Carries a signal socket on top of a robot's forearm, where users plug in their tools.

- Datum: the socket's axis, on the floor of a flat recess in the forearm. x runs across, y along the arm.
- Recess: 63 x 58 mm, centred, corner radius 3.5.
- Under the socket the floor has a 25 mm hole. A spanner can't get into that hole from inside the arm.
- M3 threads at (±26, ±23.5).
- Socket: M16 thread with a collar in front, and a hexagon nut behind, 19 mm across its flats and 21.9 mm across its corners.
- A gasket, 0.4 mm thick when pressed, lies under the part.
- Users tug at the cable; dust and damp cloths; visible, painted white like the arm.
- Quantity: 400 a year.

No spanner can reach the socket's nut inside the arm. The socket is therefore mounted on a loose plate at the bench, and the plate is screwed down from outside. The nut, 21.9 mm across its corners, drops into the 25 mm hole with 1.5 mm to spare all round.

The plate is flat and visible, so it is laser cut from 2 mm aluminium 5052 and painted. It measures 62 x 57 mm with 3 mm corners, which leaves 0.5 mm all round in the recess.

The socket's hole is 16.3 mm. Four 3.4 mm holes take the M3 screws near the corners and press the gasket evenly.

A tug pulls the plate away from the recess floor, so only the four screws hold it. Between them it bends over a span of 52 mm, with 57 - 16.3 = 40.7 mm of width left beside the socket's hole. A hard tug of 200 N gives 200 x 52 / 4 = 2600 N mm on a section modulus of 40.7 x 2² / 6 = 27.1 mm³, or 96 MPa. 5052-H32 yields at 160 MPa or more, so a thickness of 2 mm is enough.

The part in CadQuery (millimetres):

```python
"""Deck plate, drawn where it lies in the forearm: the brief's datum is at (0, 143.5, 49.5), and z points up, out of the arm."""

import cadquery as cq

CLEAR = 3.4  # M3
GASKET_GAP = 0.4

USER_SOCKET_D = 16
DECK_PLATE, DECK_PLATE_Z, DECK_PLATE_T, USER_AT = (-31, 31, 115, 172), 49.5, 2, (0, 143.5)
DECK_TOP = DECK_PLATE_Z + GASKET_GAP + DECK_PLATE_T
DECK_SCREWS = [(x, y) for x in (-26, 26) for y in (120, 167)]

x0, x1, y0, y1 = DECK_PLATE

plate = (
    cq.Workplane("XY", origin=(0, 0, DECK_TOP - DECK_PLATE_T))
    .moveTo((x0 + x1) / 2, (y0 + y1) / 2)
    .rect(x1 - x0, y1 - y0)
    .extrude(DECK_PLATE_T)
    .edges("|Z")
    .fillet(3)
)
top = cq.Workplane("XY", origin=(0, 0, DECK_TOP))
plate = plate.cut(top.pushPoints([USER_AT]).circle((USER_SOCKET_D + 0.3) / 2).extrude(-DECK_PLATE_T))
plate = plate.cut(top.pushPoints(DECK_SCREWS).circle(CLEAR / 2).extrude(-DECK_PLATE_T))

result = plate
```
